- Holds the thick wires of two car sockets where they leave the switchgear, so that movement at the sockets doesn't pull on the terminals.
- It stands on two pillars with M5 threads, 112 mm apart and 25 mm high, on an upright plate.
- Measured from the middle between the pillars: two pairs of 10 mm² power wires, each bundle 10.6 mm across, rise at ±35.6 mm. Two earth wires, 6.4 mm across, rise at ±12 mm.
- The power wires come from round windows just below, centred 29.5 mm above the plate.
- A guard ends 16 mm below the pillars' line, and a circuit board begins 62 mm above it.
- Dry, inside a cabinet, -25 to +50 °C.
- 1,500 pieces a year.

Four bundles need a firm point each, in line with where they already run. A flat strip across the two pillars does it: 128 x 16 mm, in 1.5 mm galvanised steel, laser cut with no folds.

Its front face stands 26.5 mm above the plate. A power bundle lying on it has its middle at 31.8 mm, within about 2 mm of the windows' centres, so the wires pass nearly straight.

At ±12 and ±35.6 mm there is a pair of upright slots, 7 x 3 mm and 9 mm apart. A cable tie goes in by one, round the 6 mm of steel between them, and out by the other, so it can't slide along the bar. The slots leave 4.5 mm of steel above and below.

The 5.5 mm screw holes take up small errors between the pillars. The 16 mm width stays clear of guard and board.

The part in build123d (millimetres):

```python
"""Tie bar."""

from build123d import *

CLEAR = {3: 3.4, 3.5: 3.9, 4: 4.5, 5: 5.5, 6: 6.6, 12: 14}  # clearance holes by thread
POLE = 17.8
SIDE_X = (-2 * POLE, 2 * POLE)  # where the two sockets' power wires rise
TIE_SLOT = (7, 3)
TIE_BRIDGE = 9
TIE_BAR = (128, 16, 1.5)
TIE_BAR_PITCH = 112
EARTH_TIE_X = 12


def pair(pitch, y=0):
    return [(-pitch / 2, y), (pitch / 2, y)]


def discs(points, d):
    """Round holes, to be taken from a sketch."""
    with BuildSketch() as holes:
        with Locations(*points):
            Circle(d / 2)
    return holes.sketch


with BuildPart() as bar:
    with BuildSketch():
        RectangleRounded(*TIE_BAR[:2], 4)
        add(discs(pair(TIE_BAR_PITCH), CLEAR[5]), mode=Mode.SUBTRACT)
        with Locations(*pair(2 * EARTH_TIE_X), *pair(2 * SIDE_X[1])), Locations(*pair(TIE_BRIDGE)):
            SlotOverall(*TIE_SLOT, rotation=90, mode=Mode.SUBTRACT)
    extrude(amount=TIE_BAR[2])

result = bar.part
```
